An oil can's body is made in two halves, and this is the top one, with the neck for a screw cap. Heights are from the bench.

- Lower half: 75 mm outside diameter, top edge at 47.5 mm. The joint must be oil-tight.
- Cap: right-hand round thread, 2.5 mm pitch, 37.5 mm across its roots and 35.7 mm across its crests, from 99 to 106.5 mm high. Its rim is 42 mm across and comes down to 96 mm.
- Gasket: a rubber ring 28 to 37 mm across and 1.5 mm thick, lying against the cap's ceiling at 108 mm. It wants about 20% squeeze.
- A pump hangs from the cap and turns with it, sweeping a radius of 11.3 mm, and of 13.3 mm from 106.5 mm high upward. It must lift out without catching.
- Filling needs an opening of at least 25 mm.
- This half adds at least 110 ml below its shoulder.
- A handle sweeps round outside a radius of 43 mm.

Yearly need: 50,000.

The piece narrows from a 75 mm body to a 35 mm neck, which takes several draws with an anneal between them. I choose 0.5 mm DC01 steel.

The mouth is belled to 75.2 mm inside and laps the lower half by 3.5 mm, with a 0.1 mm gap for solder. The straight wall runs up to 83.5 mm, which adds about 155 ml. A sloping shoulder then leads to a ledge at 92 mm, below the cap's rim.

The thread is rolled into the neck, 0.9 mm deep and three turns long. Its crests are 37 mm across and its roots 35.2 mm, so it clears the cap's thread by 0.25 mm in radius.

The lip's top lies at 106.8 mm and squeezes the gasket by 0.3 mm. The edge is turned in, down and back under itself. The opening is 28.5 mm, and the pump slides past a rounded edge with about 3 mm to spare.

The model, in CadQuery:

```python
"""Upper shell."""

from math import copysign, cos, pi, sin
import cadquery as cq

sheet = 0.5
solder_gap = 0.1
mid = sheet / 2
can_r = 37.5
bead_z = 44
bead_h = 3.5
shoulder_z, ledge_r, ledge_z = 83.5, 24, 92
mouth_r, lip_h, lip_tuck = 14.5, 1.8, 1.2  # the neck's lip is curled in and tucked under, so that the pump slides past it
cap_d = 38.5
cap_z = 108.5
crown_radius = 1.25
curl_r = 0.8
pitch, thread_depth, thread_turns, cap_thread_z = 2.5, 0.9, 3, 99
thread_play, flank_shift, neck_thread_z = 0.25, 0.2, cap_thread_z - pitch / 2  # screwed tight, so the flanks bear
gasket_t = 1.5
squeeze = 0.3
wall_r, skirt_r = can_r - mid, cap_d / 2 - mid
bead_r, neck_r = wall_r + sheet + solder_gap, skirt_r - sheet - thread_depth - thread_play
seam_z = bead_z + bead_h
ceiling_z = cap_z - sheet
lip_z = ceiling_z - gasket_t + squeeze
upper_line = [(bead_r, bead_z, 0), (bead_r, seam_z, crown_radius), (wall_r, seam_z + 0.8, crown_radius), (wall_r, shoulder_z, 5),
              (ledge_r, ledge_z, 4), (neck_r, ledge_z, 2.5), (neck_r, lip_z - mid, crown_radius),
              (mouth_r, lip_z - mid, curl_r), (mouth_r, lip_z - mid - lip_h, curl_r), (mouth_r + lip_tuck, lip_z - mid - lip_h, 0)]


def ring(d, wall, length):
    """A plain tube that stands on z = 0."""
    return cq.Workplane().circle(d / 2).circle(d / 2 - wall).extrude(length)


def rounded(corners, offset):
    """A line through (x, z, radius) corners, moved to its left by offset: its first point, three points for each arc, its last point."""
    points = [cq.Vector(x, z, 0) for x, z, _ in corners]
    lefts = []
    for a, b in zip(points, points[1:]):
        along = (b - a).normalized()
        lefts.append(cq.Vector(-along.y, along.x, 0))
    line = [points[0] + lefts[0] * offset]
    for p, corner, m, n in zip(points[1:], corners[1:], lefts, lefts[1:]):
        turn = copysign(corner[2], m.cross(n).z)
        center = p + (m + n) * (turn / (1 + m.dot(n)))
        line += [center - side * (turn - offset) for side in (m, (m + n).normalized(), n)]
    return [*line, points[-1] + lefts[-1] * offset]


def drawn_wall(corners, t=sheet):
    """Sheet about z; the corners lie on its middle."""
    left, right = rounded(corners, t / 2), rounded(corners, -t / 2)[::-1]
    profile = cq.Workplane("XZ").moveTo(right[-1].x, right[-1].y)
    for line in (left, right):
        profile = profile.lineTo(line[0].x, line[0].y)
        for i in range(1, len(line) - 1, 3):
            start, middle, end = line[i:i + 3]
            profile = profile.lineTo(start.x, start.y).threePointArc((middle.x, middle.y), (end.x, end.y))
        profile = profile.lineTo(line[-1].x, line[-1].y)
    return profile.close().revolve(360, (0, 0, 0), (0, 1, 0))


def thread_face(r, z0, way, shift):
    """A right-hand round thread that runs out at both ends, raised outward (1) or inward (-1) from radius r."""
    rings, steps = [], 8 * thread_turns
    for k in range(steps + 1):
        z = z0 + thread_turns * pitch * k / steps
        lift, turn = thread_depth / 2 * sin(pi / 8 * min(k, steps - k, 4)) ** 2, 2 * pi * (z + shift) / pitch
        rings.append(cq.Wire.makeCircle(r + way * lift, cq.Vector(lift * cos(turn), lift * sin(turn), z), cq.Vector(0, 0, 1)))
    return cq.Workplane(obj=cq.Solid.makeLoft(rings)).faces("%BSPLINE").val()


shell = drawn_wall(upper_line)
r = neck_r
z0 = neck_thread_z
way = 1
shift = flank_shift

band = ring(2 * (r + sheet), 2 * sheet, thread_turns * pitch).translate((0, 0, z0))
band_z = z0 + thread_turns * pitch / 2
kept = shell.cut(band).faces().filter(
    lambda f: not (f.geomType() == "PLANE" and abs(abs(f.Center().z - band_z) - thread_turns * pitch / 2) < 0.01)
).vals()

faces = [*kept, *(thread_face(r + side * sheet / 2, z0, way, shift) for side in (1, -1))]
result = cq.Workplane(obj=cq.Solid.makeSolid(cq.Shell.makeShell(faces)))
```
